Start button for a floor robot: it passes a finger's push to a small switch on the circuit board.

Heights are from the robot's top face, on the button's axis.

- Hole in the top: 16 mm across, from 0 down to −4.4. The button should lie flush.
- Switch: its plunger is 3.5 mm across, with its tip at −4.4. The switch's body starts at −13.8. Travel is 0.25 mm, and the switch has its own return spring.
- The robot gets turned over for cleaning, so the button mustn't drop out.
- The top is lowered over the button during assembly.
- Room under the top: 25 mm across.
- Dry indoor use, dusty hands; 300,000 a year.

With only 0.25 mm of travel, play between button and plunger would swallow the stroke. The button is therefore pressed onto the plunger: a socket 5.2 mm across has a bore of 3.47, 0.03 under size, and grips 3.5 mm of it.

The cap is 15.5 mm across at its foot, which leaves 0.25 mm all round, and its top edge has a 0.4 mm chamfer. A flange of 18 mm is too wide for the hole, so the button stays in when the robot is upside down. It sits 0.4 mm under the skin and doesn't rub at rest.

ABS in a two-plate mould, parted under the flange, makes it in one piece without slides. The cap is hollowed to a 1.5 mm top so that it doesn't sink as it cools. If the socket's post were solid for the 2.9 mm above the plunger, the middle would be 4.4 mm thick and would sink in the face that shows. The bore therefore runs on up to the underside of the 1.5 mm top, and a 0.9 mm rib across it ends at the plunger's tip and takes the push. The socket's wall is about 0.9 mm thick; at 6.1 mm across it would be 1.3 mm, nearly as thick as the top, and could still show as a ring.

The model, in CadQuery:

```python
"""Button. Z is up from the floor; the robot's top face, from which the brief counts, is at Z_TOP."""

import math

import cadquery as cq

WALL = 2.5
DRAFT = 1.0
RIB_DRAFT = 0.6
Z_FACE = 77.1
Z_TOP = 79
Z_SKIN = Z_FACE - WALL
Z_BOARD = 60
BOARD_T = 1.6
BUTTON_D = 16
Z_BUTTON = 73
TACT = (6, 3.6, 13)
PLUNGER_D = 3.5


def pull(d, start, end, draft=DRAFT):
    """A drafted round: a wall from its root, or a pocket from its mouth. It is d across at start and leans in towards end."""
    height = abs(end - start)
    r_end = d / 2 - height * math.tan(math.radians(draft))
    direction = cq.Vector(0, 0, 1 if end > start else -1)
    return cq.Workplane(obj=cq.Solid.makeCone(d / 2, r_end, height, cq.Vector(0, 0, start), direction))


def post(d, start, end, draft=RIB_DRAFT):
    """A round boss, d across at its tip."""
    return pull(d + 2 * abs(end - start) * math.tan(math.radians(draft)), start, end, draft)


def cylinder(d, start, end):
    return cq.Workplane("XY", origin=(0, 0, start)).circle(d / 2).extrude(end - start)


r, top = BUTTON_D / 2 - 0.25, Z_BOARD + BOARD_T + TACT[2]

rib = (
    cq.Workplane("XY", origin=(0, 0, Z_TOP - 1.5))
    .rect(PLUNGER_D + 0.8, 0.9)
    .extrude(top - (Z_TOP - 1.5), taper=RIB_DRAFT)
)

result = (
    pull(2 * r, Z_BUTTON, Z_TOP)
    .faces(">Z")
    .edges()
    .chamfer(0.4)
    .union(cylinder(BUTTON_D + 2, Z_BUTTON, Z_SKIN - 0.4))  # the flange keeps it under the skin
    .cut(pull(2 * r - 3, Z_BUTTON, Z_TOP - 1.5))
    .union(post(PLUNGER_D + 1.7, Z_TOP - 1.5, top - 3.5))
    .cut(cylinder(PLUNGER_D - 0.03, top - 3.5, top))
    .cut(pull(PLUNGER_D - 0.03, top, Z_TOP - 1.5, RIB_DRAFT))  # cores the post, so that the face doesn't sink
    .union(rib)  # this rib rests on the plunger's tip
)
```
